A round water tank needs a foot ring that lifts its bottom off the floor and carries two hinged foot treads. Take the floor as zero height.

- The tank's flat bottom has its underside at 30.8 mm. Around it hangs a folded rim, 210 mm outside and 204 mm inside, whose lowest point is at 22 mm.
- Two tread brackets sit on opposite sides, against a round face of 104.5 mm radius. Each is 59 mm wide and 15 mm high, centred at 14.5 mm, with two 4 mm rivets 11.5° either side of its middle, and is soldered all over its seat.
- Load: 164 N from the full tank, and up to 18 Nm from one bracket when somebody steps on a tread over a hollow in the floor.
- It stands on damp floors and polished boards, and is soldered to a copper tank.
- Quantity: 1,500 a year.

I spin the ring from 1.5 mm copper, which solders to the tank and needs no press tool. One profile does all the jobs.

At the top, an inward ledge with a 186 mm opening lies under the tank's bottom and supports its edge. Below it a neck, 203.7 mm outside, slips into the 204 mm rim with 0.15 mm a side for solder. The wall then steps outward beneath the rim, so the tank also has a shoulder to sit on. The wall below is 209 mm across and gives the brackets their seat. The lower edge is rolled outward, which stiffens it and is meant to put a round edge on the floorboards. As drawn, the roll stops at its lowest point, so the sheet's cut edge stands on the boards and can scratch them. Before the ring is made, the roll must go on by another 45°, which lifts the cut edge 0.9 mm off the floor.

The treads decide the gauge. The straight wall backs only about 12 mm of a bracket's 15 mm height, and over that 18 Nm is a couple of 1,500 N. I estimate a local peak of 200 to 230 MPa, near the yield of spun copper, so this spot has to be tested. The rivet holes are drilled after spinning.

CAD program (FreeCAD, mm):

```python
"""Base band. Ledge, neck, a shoulder under the shell's seam, wall and rolled edge."""

from math import acos, copysign, cos, degrees, radians, sin
import FreeCAD as App
import Part
from FreeCAD import Vector

THIN, THICK, SOLDER = 0.8, 1.2, 0.05  # sheet gauges and solder gap
RIVET_HOLE = 4.1
TANK_R = 105
SHELL_Z = 22
SLIP = 0.15  # solder gap between the shell's sized ends and the spun pieces
HEM_W = THICK + 2 * THIN + SLIP + SOLDER
BOTTOM_H = 8.5
BOTTOM_Z = SHELL_Z + HEM_W / 2 + BOTTOM_H
BAND_R, BAND_H, BAND_BEAD, BAND_FLARE = 104.5, BOTTOM_Z - THICK, 3, 75
BAND_T, BAND_HOLE = 1.5, 186  # its gauge bears the treads, its ledge the bottom
PLATE_Z = 14.5
PLATE_RIVET_ANGLE = 11.5


def run(x, z, moves, offset):
    """Lines (a length) and arcs (radius, angle), one after the other, as points offset to the left."""
    heading, stretches = 0, []
    for move in moves:
        if isinstance(move, tuple):
            radius, angle = move
            turn = copysign(radius, angle)
            cx, cz = x - turn * sin(heading), z + turn * cos(heading)
            headings = [heading + radians(angle) * t for t in (0, 0.5, 1)]
            stretches.append([(cx + (turn - offset) * sin(a), cz - (turn - offset) * cos(a)) for a in headings])
            heading = headings[-1]
            x, z = cx + turn * sin(heading), cz - turn * cos(heading)
        else:
            dx, dz = -offset * sin(heading), offset * cos(heading)
            start = (x + dx, z + dz)
            x, z = x + move * cos(heading), z + move * sin(heading)
            stretches.append([start, (x + dx, z + dz)])
    return stretches


neck, wall = TANK_R - HEM_W - SLIP - BAND_T / 2, BAND_R - BAND_T / 2
corner, step, flare, bead = 2.5 * BAND_T, (HEM_W + BAND_T) / 2 + SLIP, 1.3 * BAND_T, BAND_BEAD - BAND_T / 2
joggle = acos(1 - (wall - neck) / (2 * step))
height = SHELL_Z + HEM_W / 2 - 2 * step * sin(joggle) - (flare + bead) * sin(radians(BAND_FLARE)) - BAND_BEAD
moves = [
    neck - corner - BAND_HOLE / 2, (corner, -90), BOTTOM_H - THICK - 3 * BAND_T,
    (step, degrees(joggle)), (step, -degrees(joggle)), height, (flare, BAND_FLARE), (bead, -90 - BAND_FLARE),
]

# both faces of the sheet, joined by its square-cut ends
outer = run(BAND_HOLE / 2, BAND_H - BAND_T / 2, moves, BAND_T / 2)
inner = run(BAND_HOLE / 2, BAND_H - BAND_T / 2, moves, -BAND_T / 2)
edge = [outer[-1][-1], inner[-1][-1]]
hole_edge = [inner[0][0], outer[0][0]]
profile = []
for stretch in outer + [edge] + [stretch[::-1] for stretch in reversed(inner)] + [hole_edge]:
    points = [Vector(0, y, z) for y, z in stretch]
    if len(points) == 3:
        profile.append(Part.Arc(*points).toShape())
    else:
        profile.append(Part.LineSegment(*points).toShape())
band = Part.Face(Part.Wire(profile)).revolve(Vector(0, 0, 0), Vector(0, 0, 1), 360)

# a pair of rivet holes on each side of the tank
rivet = Part.makeCylinder(RIVET_HOLE / 2, 10, Vector(BAND_R - 5, 0, PLATE_Z), Vector(1, 0, 0))
for side in (0, 180):
    for angle in (-PLATE_RIVET_ANGLE, PLATE_RIVET_ANGLE):
        band = band.cut(rivet.rotated(Vector(0, 0, 0), Vector(0, 0, 1), side + angle))

result = band
Part.show(result)
```
